The lower end of a steel trip rod rattles in its guide tube unless something centres it. The rod is a tube, 16 mm outside and 10 mm inside. The guide tube has a 19 mm bore with a 9 mm slot along one side, and the rod travels up to 540 mm in it. Design the foot that guides the rod's end.

An M4 screw crosses the rod 14.4 mm above its end and may be used to hold the foot. Below the rod's end there are 35 mm free. Side forces are a few newtons. Dust and some water come in through the slot, and nobody will lubricate it. We need 300 a year.

Running dry in dust against steel calls for a plastic that slides well and hardly swells in water. Acetal does both, and the part is a simple turning from rod.

The head is 18.4 mm across and 10 mm long. It has 0.3 mm of play all round in the bore, and being twice as wide as the slot it cannot drop into it. A chamfer at its lower edge helps it past dirt.

A 9.6 mm spigot goes 26 mm up into the rod. The crossing screw passes through a 4.5 mm hole, 14.4 mm above the head, so a screw that is there anyway also holds the slider. About 9 mm of spigot remains beyond the hole, which keeps it from tearing out.

The model, in CadQuery:

```python
"""Trip slider. The M4 screw that crosses the rod goes through its spigot; it also holds the lower dog, which works a limit switch."""

import math
import cadquery as cq

OVERRUN = 45  # from where each limit switch opens to the hard stop beyond; the push rod, which moves the trip rod, coasts 2 to 10 under load and up to 40 without
PARKED = 7  # the push rod stands so far above its lower hard stop
STROKE_START = OVERRUN - PARKED
CLEAR = {3: 3.4, 4: 4.5, 5: 5.5, 6: 6.6, 8: 9, 10: 11, 12: 13}
GUIDE_BORE = 19
TRIP_BORE = 10
TRIP_Z = 88
SLIDER_L = 10
SLIDER_SPIGOT = 26
LOWER_SWITCH_Z = 130
LEVER_L = 38
ROLLER_D = 17.5
LEVER_TRIP = 20  # each switch opens after so many degrees; its roller then climbs on the dog's flank, and the dog passes on
LOWER_REST = -15
DOG_T = 10
LOWER_DOG_Z = LOWER_SWITCH_Z - LEVER_L * math.sin(math.radians(LOWER_REST + LEVER_TRIP)) + (ROLLER_D + DOG_T) / 2 - STROKE_START


d, spigot = GUIDE_BORE - 0.6, TRIP_BORE - 0.4
slider = (
    cq.Workplane("XY")
    .circle(d / 2)
    .extrude(-SLIDER_L)
    .faces("<Z")
    .edges()
    .chamfer(1)
    .faces(">Z")
    .edges()
    .chamfer(0.5)
)
slider = slider.union(
    cq.Workplane("XY")
    .circle(spigot / 2)
    .extrude(SLIDER_SPIGOT)
    .faces(">Z")
    .edges()
    .chamfer(1)
)
slider = slider.cut(
    cq.Workplane("YZ", origin=(0, 0, LOWER_DOG_Z - TRIP_Z))
    .circle(CLEAR[4] / 2)
    .extrude(d, both=True)
)

result = slider
```
